Inside a servo motor, the two-core lead of a permanent-magnet holding brake loops past the brake's armature, a disc of 100 mm diameter turning at up to 2,000 rpm. The lead must never reach it. The armature is 3 mm thick and lies 0.3 mm from the front face of the fixed brake body; its hub and leaf spring reach 22 mm from that face. The body offers a round rim of 102.9 mm diameter and 6 mm length at that face, ending at a larger step. The lead's socket, fixed to the body, overhangs this rim and comes within 54.5 mm of the axis. The lead runs at about 61 mm from the axis. The air gap has to be gauged from the side before this protection goes on, and it can only be brought in along the shaft. It runs at about 100 °C; one per motor, 400 a year.

A plain tube is enough, because the lead only has to be kept outside. With a 103 mm bore it slides over the brake's rim and leaves 1.5 mm round the armature. The outside is 106 mm, so the wall is 1.5 mm and the lead still has about 8 mm to its own path. Under the lead's socket 1.5 mm stays free.

The length is 22 mm. Six of them sit on the rim up to the step, and 16 stand out over the gap, the armature and most of its hub. A 0.5 mm chamfer in the bore helps it find the rim when it comes in along the shaft.

It is bonded on with a heat-resistant retaining compound. Screws would need a flange, and the gap must be open for gauging until the last moment.

I use 304 stainless because it is practically non-magnetic. Plain steel so near the gap could draw off some of the brake's flux. Turning it from tube wastes little.

The model, in CadQuery:

```python
"""Brake guard. Keeps the brake's lead off the armature; it is bonded on once the air gap has been gauged.

z runs from the free end toward the brake body, whose face lies at z = 16.
"""

import cadquery as cq

LEAD_IN = 0.5
GUARD_D = 106
GUARD_BORE = 103
GUARD_L = 22


guard = (
    cq.Workplane("XY")
    .circle(GUARD_D / 2)
    .circle(GUARD_BORE / 2)
    .extrude(GUARD_L)
    .faces(">Z")
    .edges(cq.selectors.RadiusNthSelector(0))
    .chamfer(LEAD_IN)
)

result = guard
```
